The saddle slides along a horizontal arm and carries the head's lift. In mm, across from its middle (F front, R rear) and up from the lift rails' lower end:

Arm side
- Risers 178 long: M5 screws at ±32, ±68; 8, 40, 140, 172 up.
- Nut housing: M6 at F48, F68; 74, 126 up.

Lift side
- Two 12 mm rails at ±42, 0 to 195 up, M3 every 25 from 10; feet 1 below the drive's.
- Drive: M4 at 13 and 125 up (±20), 184 (±24); 3 mm dowels ±10.5 at each.
- Sensors: M3 at R63; 21, 153 up.
- Spool bracket: M5 threads at F53; 228, 255 up.

On top, at 270: cable plate, M5 at F16, R14, 7.5 from the risers.

Peak thrust: 2160 N along, 1080 N up. It accelerates at 4 m/s². Thirty a year.

Two axes meet in this plate at right angles, so it is flat on both faces, with the lift's rail grooves, dowel holes and threads cut in one set-up.

It rides on the moving arm, which favours aluminium: 15 mm of 6061-T6 weighs about 1.8 kg, where steel would weigh 5.1. The thickness also puts the cable plate's M5 threads in the middle of the top edge, with 5 mm of metal either side.

The lower part is 180 mm wide to cover the risers. Above 200 mm only the spool bracket and cable plate remain, so the plate narrows to a 124 mm neck.

Some screws to the risers and the nut housing lie partly under the lift rails. Their heads are sunk 7.5 mm, which puts them below the 1 mm grooves, and they must go in before the rails. The grooves are 12.04 mm wide.

The part in CadQuery (millimetres):

```python
"""Saddle."""

import cadquery as cq

PITCH = {3: 0.5, 5: 0.8}  # ISO metric coarse
CLEARANCE = {5: 5.5, 6: 6.6}
COUNTERBORE = {5: 10, 6: 11}
TIGHT = 0.02  # holes for dowels and pressed rings are reamed this much under, or over on the side that slips
LEAD_IN = 0.5  # chamfer at the mouth of seats and dowel holes
RAIL_PLAY = 0.04  # of a rail in its groove
SADDLE_T, SADDLE_W, SADDLE_NECK, SADDLE_Z = 15, 180, 124, (1190, 1390, 1460)

# Z axis on the front: MGN12 rails, 1205 ball screw
RAIL_W, GROOVE, RAIL_AT = 12, 1, 42
RAIL_HOLES, RAIL_PITCH, RAIL_START = 8, 25, 10
BLOCK_Z = (13, 125, 184)  # end block, fixed block, motor bracket
DOWEL, DOWEL_AT = (3, 8), 10.5
SENSORS = [(63, 21), (63, 153)]

# Y axis behind: HGH20CA blocks and the nut housing
BLOCK_AT, BLOCK_HOLES, BLOCK_ROWS = 50, (18, 16), (24, 156)
HOUSING_AT, HOUSING_HOLES = (-58, 100), (10, 26)
SUNK = 7.5

SPOOL_SCREWS = [(-53, 228), (-53, 255)]
CHAIN_SCREWS = [(-SADDLE_T / 2, -16), (-SADDLE_T / 2, 14)]


def both(size, about=0):
    return (about - size, about + size)


def spots(y, z):
    """Points at every combination of y and z."""
    return [(v, w) for v in y for w in z]


def tap(body, size, points, depth):
    """Threads at their major diameter; a blind one has three pitches of core hole below."""
    return (
        body.pushPoints(points).hole(size, depth)
        .pushPoints(points).hole(size - PITCH[size], depth + 3 * PITCH[size])
    )


def seat(body, diameter, points, depth):
    """Reamed or bored holes with a lead-in."""
    return body.pushPoints(points).cskHole(diameter, diameter + 2 * LEAD_IN, 90, depth)


shoulder, top = (z - SADDLE_Z[0] for z in SADDLE_Z[1:])
saddle = (
    cq.Workplane("YZ")
    .polyline([
        (SADDLE_W / 2, 0), (SADDLE_W / 2, shoulder), (SADDLE_NECK / 2, shoulder + 14), (SADDLE_NECK / 2, top),
        (-SADDLE_NECK / 2, top), (-SADDLE_NECK / 2, shoulder + 14), (-SADDLE_W / 2, shoulder), (-SADDLE_W / 2, 0),
    ])
    .close()
    .extrude(-SADDLE_T)
    .edges("|X")
    .edges(cq.selectors.BoxSelector((-SADDLE_T, -SADDLE_W / 2, shoulder + 10), (0, SADDLE_W / 2, shoulder + 18)))
    .fillet(12)
)

# Grooves that line the rails up, dowel holes that line screw and motor up with them, and the tapped holes of an axis
saddle = (
    saddle.pushPoints(spots(both(RAIL_AT), [top / 2]))
    .rect(RAIL_W + RAIL_PLAY, 2 * top)
    .cutBlind(-GROOVE)
)
rail_screws = spots(both(RAIL_AT), [RAIL_START + k * RAIL_PITCH for k in range(RAIL_HOLES)])
saddle = tap(saddle, 3, rail_screws, GROOVE + 8)
saddle = saddle.pushPoints(spots(both(20), BLOCK_Z[:2]) + spots(both(24), BLOCK_Z[2:])).hole(4)
saddle = tap(saddle, 3, SENSORS, 8)
saddle = seat(saddle, DOWEL[0] - TIGHT, spots(both(DOWEL_AT), BLOCK_Z), DOWEL[1] / 2 + 1.5)

# The counterbored holes of an axis's carriage
block_screws = spots(
    [y for at in both(BLOCK_AT) for y in both(BLOCK_HOLES[0], at)],
    [z for row in BLOCK_ROWS for z in both(BLOCK_HOLES[1], row)],
)
housing_screws = spots(both(HOUSING_HOLES[0], HOUSING_AT[0]), both(HOUSING_HOLES[1], HOUSING_AT[1]))
saddle = (
    saddle.pushPoints(block_screws).cboreHole(CLEARANCE[5], COUNTERBORE[5], SUNK)
    .pushPoints(housing_screws).cboreHole(CLEARANCE[6], COUNTERBORE[6], SUNK)
    .pushPoints(SPOOL_SCREWS).hole(CLEARANCE[5])
)

# Chain plate on the top edge
saddle = tap(saddle.faces(">Z").workplane(origin=(0, 0, top)), 5, CHAIN_SCREWS, 12)

result = saddle
```
